- Hangs one side of a wall cabinet on a screw already in the wall: lift on, lower, done. Two a cabinet, 40,000 a year.
- Datum: centre of its seat on the rear edge of an 18 mm side panel. The wall is 3 mm behind that edge.
- The wall screw is ISO 7049 ST4.2, pan head, 8 mm across and 3.1 mm high.
- The panel has a pocket for the head, 10 mm wide, 19 mm high and 5 mm deep, on the same centre.
- Pilot holes for 3 mm countersunk wood screws, heads 6 mm across, lie 16 mm above and below.
- The cabinet's back is cut away here, leaving a space 17.5 mm wide and 48 mm high.
- Load: 150 N down and about 60 N straight out from the wall.
- Condensation can form behind the cabinet.

With only 3 mm between panel and wall, a flat plate is the simplest answer. It is stamped from 2 mm mild steel and zinc plated against condensation, and it stays 1 mm clear of the wall.

The keyhole has an 8.5 mm eye at the bottom for the 8 mm head. Above it runs a 4.5 mm slot for the 4.2 mm shank, and the cabinet drops 9 mm onto the screw.

The outward pull bends the plate between its two screws. With 60 N at the slot's upper end, the moment is about 440 N·mm. The 11.5 mm of metal beside the slot then sees about 60 MPa, well under the steel's yield of at least 140 MPa. Even at the eye, 3.75 mm remains on each side.

The outline is 16 x 46 mm with 4 mm corners. The screw holes are countersunk so that no head touches the wall.

The part in CadQuery (millimetres):

```python
"""Hanger."""

import cadquery as cq

CLEAR = 3.4
SCREW_HEAD = 6
HANGER_W = 16
HANGER_L = 46
HANGER_T = 2
HANGER_PITCH = 32
KEY_EYE = 8.5
KEY_SLOT = 4.5
KEY_RISE = 9

hanger = (
    cq.Workplane("XY")
    .box(HANGER_W, HANGER_L, HANGER_T, centered=(True, True, False))
    .edges("|Z")
    .fillet(4)
)

keyhole = (
    cq.Workplane("XY")
    .slot2D(KEY_RISE + KEY_SLOT, KEY_SLOT, 90)
    .extrude(HANGER_T)
    .moveTo(0, -KEY_RISE / 2)
    .circle(KEY_EYE / 2)
    .extrude(HANGER_T)
)

result = (
    hanger.cut(keyhole)
    .copyWorkplane(cq.Workplane("XY", origin=(0, 0, HANGER_T)))
    .pushPoints([(0, -HANGER_PITCH / 2), (0, HANGER_PITCH / 2)])
    .cskHole(CLEAR, SCREW_HEAD, 90)
)
```
